- Carries a 4 mm hinge pin across a mower's plastic shell. One carries the lid and stop bar, another the lid's latch: 40,000 a year.
- Datum: the shell's floor (z 0), and the middle of the pin.
- Pin: z 25, along y.
- Floor: M4 screws come up from below at y ±65, and need threads here.
- Lid ears reach out to y ±73.3; the stop bar's arms begin at y ±76.4. The pin's supports go between.
- Room: 7.2 mm ahead of the pin's axis, 9 mm behind it, and up to z 31.5.
- Worst load: a lid forced past its open stop pulls up with 190 N at each support.
- Rain gets in.

Only 3.1 mm are free between ear and arm, so each support has to be thin and strong. A U of 1.9 mm steel sheet fits. Its legs stand from y 74.1 to 76.0, which leaves 0.8 mm to the ear and 0.4 mm to the arm.

One piece spans both sides, so the two pin holes are pierced in one strip and stay in line. It is pierced, cut and bent in a progressive die from HC420LA, a high-strength steel, then zinc plated against the rain. The inside bend radius is 2 mm.

The bracket is 14 mm wide and 30 mm high, inside the room given. The pin holes are 4.15 mm. At y ±65, 5.4 mm holes take clinch nuts, so the screws need no loose nut.

At the nuts, the pull bends the base with 190 × 10 = 1,900 N mm. Their holes leave 14 − 5.4 = 8.6 mm of its width, so the stress there is about 367 MPa; on the full width between them it is about 226 MPa. Plain DC01 yields at 280 MPa at most, so a forced lid would bend it. HC420LA yields at 420 MPa or more, which leaves 14% to spare at the nuts. It springs back more than DC01, so the die overbends the legs. It is also harder, so the clinch nuts are of a kind rated for sheet of that hardness. A forced lid is still to be tested.

CAD program (CadQuery, mm):

```python
"""Hinge bracket, of HC420LA sheet."""

import cadquery as cq

HINGE_Y, HINGE_SCREW_Y, HINGE_SHEET, HINGE_HALF = 76, 65, 1.9, 7
HINGE_PIN = 4
HINGE_HIGH = 25

t, half, r, w = HINGE_SHEET, HINGE_Y - HINGE_SHEET, 2, HINGE_HALF

inside = (
    cq.Workplane("XY", origin=(0, 0, t))
    .box(4 * w, 2 * half, 40, centered=(True, True, False))
    .edges("|X and <Z")
    .fillet(r)
)
bracket = (
    cq.Workplane("XY")
    .box(2 * w, 2 * HINGE_Y, HINGE_HIGH + 5, centered=(True, True, False))
    .edges("|X and <Z")
    .fillet(r + t)
    .cut(inside)
    .edges("|Y and >Z")
    .fillet(4)
)

pin = cq.Workplane("XZ").center(0, HINGE_HIGH).circle((HINGE_PIN + 0.15) / 2).extrude(100, both=True)
screws = (
    cq.Workplane("XY", origin=(0, 0, -1))
    .pushPoints([(0, HINGE_SCREW_Y), (0, -HINGE_SCREW_Y)])
    .circle(5.4 / 2)  # clinch nut M4, rated for sheet as hard as HC420LA
    .extrude(4)
)

result = bracket.cut(pin).cut(screws)
```
